Four of these hang a cabinet of up to 40 kg on a wall and hold its back off the damp surface. Each takes one M12 or 1/2 in bolt, whose axis lies 24 mm outside the box's top or bottom edge, and is joined to the flat 1.5 mm steel back. An upper one may carry 200 N downward and about 20 N away from the wall. It lives outdoors; 12,000 are needed a year.

The load is small: 20 N on a 24 mm lever gives 480 N mm. A flat plate 43 wide and 3 thick has a section modulus of 43 × 3² / 6 = 64.5 mm³, so bending gives about 7 MPa at the box's edge, and the 200 N along the plate adds less than 2. No bend or rib is needed for strength. But a flat foot would leave a gap of only its own 3 mm to the wall, where the NEC (312.2) asks for at least 6 mm (1/4 in) of air behind a metal cabinet in a damp or wet place. So its outer end has a joggle of 3.5 toward the wall, between washer and box, for a gap of 6.5. At 45°, with bends of 3 inside, the joggle runs from 15.5 to 22.7 mm from the bolt's axis, clear of the washer's edge at 12 and the box's at 24. The 200 N on that offset adds 200 × 3.5 / 64.5 = 11 MPa, which is still little.

At 12,000 a year a compound die pays, since it makes hole and outline in one stroke of mild steel strip; the joggle takes a second stroke. The foot is then painted with the box.

The hole is 14.3, which passes either bolt with some room for a badly drilled wall. It sits 12.5 from the outer end, just enough for a 24 mm washer. The plate is 75 long, which leaves 38.5 under the box for the spot welds. Corners are rounded by 1.5.

The model, in FreeCAD:

```python
"""Foot."""

import FreeCAD as App
import Part
from FreeCAD import Vector

FOOT_W, FOOT_L, FOOT_T, FOOT_HOLE = 43, 75, 3, 14.3  # hole for a 1/2 in or M12 wall bolt
FOOT_END = 12.5
JOGGLE, JOGGLE_Y, BEND_R = 3.5, 18, 3  # toward the wall (-z) at 45 degrees, between washer and box, for 6.5 of air behind the box

inner_end, shift = FOOT_L - FOOT_END, FOOT_T * (2 ** 0.5 - 1)  # the shift of a 45 degree bend's corner from face to face
section = [(-FOOT_END, -JOGGLE), (JOGGLE_Y, -JOGGLE), (JOGGLE_Y + JOGGLE, 0), (inner_end, 0),
           (inner_end, FOOT_T), (JOGGLE_Y + JOGGLE - shift, FOOT_T), (JOGGLE_Y - shift, FOOT_T - JOGGLE), (-FOOT_END, FOOT_T - JOGGLE)]
points = [Vector(-FOOT_W / 2, y, z) for y, z in section]
foot = Part.Face(Part.makePolygon(points + points[:1])).extrude(Vector(FOOT_W, 0, 0))
for r, bends in ((BEND_R, (section[2], section[6])), (BEND_R + FOOT_T, (section[1], section[5]))):  # inside, then outside
    foot = foot.makeFillet(r, [e for e in foot.Edges for y, z in bends if e.CenterOfMass.distanceToPoint(Vector(0, y, z)) < 0.01])
corners = [e for e in foot.Edges if e.BoundBox.ZLength > FOOT_T / 2 > e.BoundBox.YLength]
foot = foot.makeFillet(1.5, corners)
foot = foot.cut(Part.makeCylinder(FOOT_HOLE / 2, FOOT_T + 2, Vector(0, 0, -JOGGLE - 1)))

result = foot
Part.show(result)
```
